A hollow reducer in a robot's forearm joint is driven by a 3 mm pitch HTD belt, 9 mm wide. We need the pulley on its input. Datum: the end face of the input shaft, z outward. The shaft stands 6 mm out of the reducer's housing and is 34 mm outside and 21 mm inside, with six M3 threads on a 27.5 mm circle. A 19 mm cable tube, which turns with the forearm, runs through it and on outward. The belt's middle lies at z = 6. The motor's pulley has 40 teeth, measures 37.4 mm over its tips and sits 42 mm away; the ratio is one to one. That pulley guides the belt on the outer side only, and the belt must slip on from outside. A fixed plate stands at z = 19.5. Peak torque is 1.4 N m, speed up to 4400 rpm. Closed, dry space; 200 a year.

No catalogue pulley leaves room for a tube through its middle and a ring of screws, so this one is made. It is turned from 7075-T6, the 40 grooves are milled, and it is tumbled and anodised, because the teeth run against the belt.

A recess 3 mm deep and 34.04 mm wide fits over the shaft and centres the pulley. The 21 mm bore continues the shaft's and leaves 1 mm round the tube. Six M3 screws go through from the outer end; 2 mm of metal is left between their holes and the bottom of the grooves.

The teeth are 10 mm long for the 9 mm belt. A 42 mm collar guides the belt on the inner side and clears the other pulley's teeth by about 2 mm. The outer end is open, so the belt slips on there. With screw heads the pulley ends 5 mm short of the plate.

The part in build123d (millimetres):

```python
"""J4 ring pulley."""

import math
from collections import namedtuple
from build123d import *

PX = (1, 0, 0)
PY = (0, 1, 0)
PZ = (0, 0, 1)
Unit = namedtuple("Unit", "size ratio od flange pcd n screw body face out_d out_t out_pcd out_n out_m lid feed grams dowel")  # strain wave units
Dowel = namedtuple("Dowel", "d length sunk pcd angle shank")  # clocks what is bolted to an output
Hollow = namedtuple("Hollow", "end bore shaft d pcd screw")  # the reducer's hollow input shaft
UNIT4 = Unit(20, 50, 95, 8, 84, 12, 3, 74, 19, 62, 12, 46, 8, 4, (74, 25.5), Hollow(31.5, 21, 26, 34, 27.5, 3), (800, 240, 40, 190), Dowel(4, 12, 6, 46, 22.5, 3))
Belt = namedtuple("Belt", "pitch teeth centres width rim set_screw")  # HTD round teeth; both pulleys of a stage have the same teeth
BELT4 = Belt(3, 40, 42, 9, 42, (4, 6))
RING_PULLEY4 = (42, 11.5)
Tooth = namedtuple("Tooth", "drop back root deep flank tip")  # pitch line over the tips, back of the belt; the groove's root radius, depth, flank angle and tip radius
HTD = {5: Tooth(0.57, 1.2, 1.55, 2.15, 6, 0.5), 3: Tooth(0.38, 0.9, 1.02, 1.25, 8, 0.25)}  # grooves for HTD 5M and 3M belts; the 3M root is 0.07 larger, for a 2 mm cutter
CLEARANCE = {3: 3.4, 4: 4.5, 5: 5.5, 6: 6.6, 8: 9, 10: 11}
LEAD = 0.5  # lead-in where a piece gives none of its own; this pulley has 0.3
PLAY = 0.04


def tangents(circles, inset=0.0):
    """For each circle of an outline: where the line comes in, the middle of its arc, and where the line leaves."""
    rings = [(u, v, r - inset) for u, v, r in circles]
    ways = [math.atan2(b[1] - a[1], b[0] - a[0]) - math.acos((a[2] - b[2]) / math.dist(a[:2], b[:2])) for a, b in zip(rings, rings[1:] + rings[:1])]
    arcs = []
    for (u, v, r), enter, leave in zip(rings, ways[-1:] + ways, ways):
        turn = (leave - enter) % math.tau if r > 0 else -((enter - leave) % math.tau)
        arcs.append([(u + r * math.cos(enter + f * turn), v + r * math.sin(enter + f * turn)) for f in (0, 0.5, 1)])
    return arcs


def outline(circles, inset=0.0, plane=Plane.XY):
    arcs = [[plane.from_local_coords(p) for p in arc] for arc in tangents(circles, inset)]
    return Face(Wire([e for a, b in zip(arcs, arcs[1:] + arcs[:1]) for e in (Edge.make_three_point_arc(*a), Edge.make_line(a[2], b[0]))]))


def level(z):
    return Plane.XY.offset(z)


def frame(origin, axis, x_dir=None):
    return Plane(origin, x_dir or (PY if abs(axis[0]) > 0.9 else PX), axis).location


def half_section(profile):
    """The sketch of a profile of (diameter, z)."""
    return Face(Wire.make_polygon([(d / 2, 0, z) for d, z in profile]))


def turned(profile, at=Location()):
    return Solid.revolve(half_section(profile), 360, Axis.Z).moved(at)


def stepped(start, outside, inside, lead=LEAD):
    """The profile of a turned piece from its steps (diameter, z where it ends), with a lead-in on every outer corner."""
    run = lambda steps: [p for (d, z), low in zip(steps, [start] + [z for _, z in steps]) for p in ((d, low), (d, z))]
    sharp, profile = run(outside) + run(inside)[::-1], []
    for a, (d, z), b in zip(sharp[-1:] + sharp, sharp, sharp[1:] + sharp[:1]):
        outer = (d - a[0]) * (b[1] - z) - (z - a[1]) * (b[0] - d) > 0
        toward = lambda p: (d + math.copysign(2 * lead, p[0] - d) * (p[0] != d), z + math.copysign(lead, p[1] - z) * (p[1] != z))
        profile += [toward(a), toward(b)] if outer else [(d, z)]
    return profile


def ring(pcd, count, start=0.0, centre=(0, 0)):
    return [(centre[0] + pcd / 2 * math.cos(a), centre[1] + pcd / 2 * math.sin(a)) for a in (math.radians(start + 360 * k / count) for k in range(count))]


def on(plane, points):
    return [plane.from_local_coords(p) for p in points]


Holes = namedtuple("Holes", "kind points out steps pitch cone", defaults=(0, 0))
TIP = math.tan(math.radians(20))  # point of a 140 degree drill


def drilled(points, out, d, thick, sink=None, cone=0):
    return Holes("drilled", points, out, [sink, (d, thick)] if sink else [(d, thick)], 0, cone)


def cutters(*tables):
    """The solids that these holes take away."""
    solids = []
    for holes in (h for table in tables for h in (table.values() if isinstance(table, dict) else [table])):
        first = holes.steps[0][0]
        mouth = first + 2 * holes.cone if holes.kind == "bored" else holes.cone
        profile, top = ([(0, 0.1), (mouth + 0.2, 0.1)], (mouth - first) / 2) if mouth else ([(0, 0.1)], -0.1)
        for d, deep in holes.steps:
            profile, top = profile + [(d, -top), (d, -deep)], deep
        profile.append((0, -deep - (d / 2 * TIP if holes.kind in ("tapped", "reamed") else 0)))
        solids += [turned(profile, frame(p, holes.out)) for p in holes.points]
    return solids


def drill(part, *tables):
    """Cuts holes set by set, as the steps of some lie in others."""
    for holes in (h for table in tables for h in table.values()):
        part = part.cut(*cutters(holes))
    return part


def clear(points, z, m, thick, out=PZ, sink=None):
    """Clearance holes for screws of size m, from the face at z."""
    return drilled(on(level(z), points), out, CLEARANCE[m], thick, sink)


PILOT = 3


def tip_r(belt):
    return belt.teeth * belt.pitch / math.tau - HTD[belt.pitch].drop


def groove_circles(belt):
    """The groove that lies on the x axis, as part of an outline: tip radius, root, tip radius."""
    tooth, flank = HTD[belt.pitch], math.radians(HTD[belt.pitch].flank)
    centre, apart = tip_r(belt) - tooth.deep + tooth.root, tooth.root + tooth.tip
    off = apart - centre * math.sin(flank)  # from the axis to the centre of a tip radius, across the flank and along it
    along = math.sqrt((tip_r(belt) - tooth.tip) ** 2 - off ** 2)
    x, y = along * math.cos(flank) - off * math.sin(flank), along * math.sin(flank) + off * math.cos(flank)
    return [(x, -y, tooth.tip), (centre, 0, -tooth.root), (x, y, tooth.tip)]


def grooves(belt, z):
    """The sketch of what lies outside a pulley's teeth."""
    teeth = [(*ring(2 * math.hypot(x, y), 1, math.degrees(math.atan2(y, x)) + 360 * k / belt.teeth)[0], r) for k in range(belt.teeth) for x, y, r in groove_circles(belt)]
    with BuildSketch(level(z)) as gaps:
        Circle(tip_r(belt) + 1)
        add(outline(teeth), mode=Mode.SUBTRACT)
    return gaps.sketch


RING_FLOOR, RIM_STOCK = 1.5, 0.1  # the tips are cut with the grooves


def ring_pulley_profile(belt, unit, sizes):
    collar, length = sizes
    return stepped(-PILOT, [(collar, RING_FLOOR), (2 * (tip_r(belt) + RIM_STOCK), length)], [(unit.feed.d + PLAY, 0), (unit.feed.bore, length)], 0.3)


def ring_pulley_holes(unit, sizes):
    return {"input": clear(ring(unit.feed.pcd, 6), sizes[1], unit.feed.screw, sizes[1])}


belt = BELT4
unit = UNIT4
sizes = RING_PULLEY4

gaps = grooves(belt, RING_FLOOR)
with BuildPart() as pulley:
    revolve(half_section(ring_pulley_profile(belt, unit, sizes)), Axis.Z)
    extrude(gaps, sizes[1], dir=PZ, mode=Mode.SUBTRACT)

result = drill(pulley.part, ring_pulley_holes(unit, sizes))
```
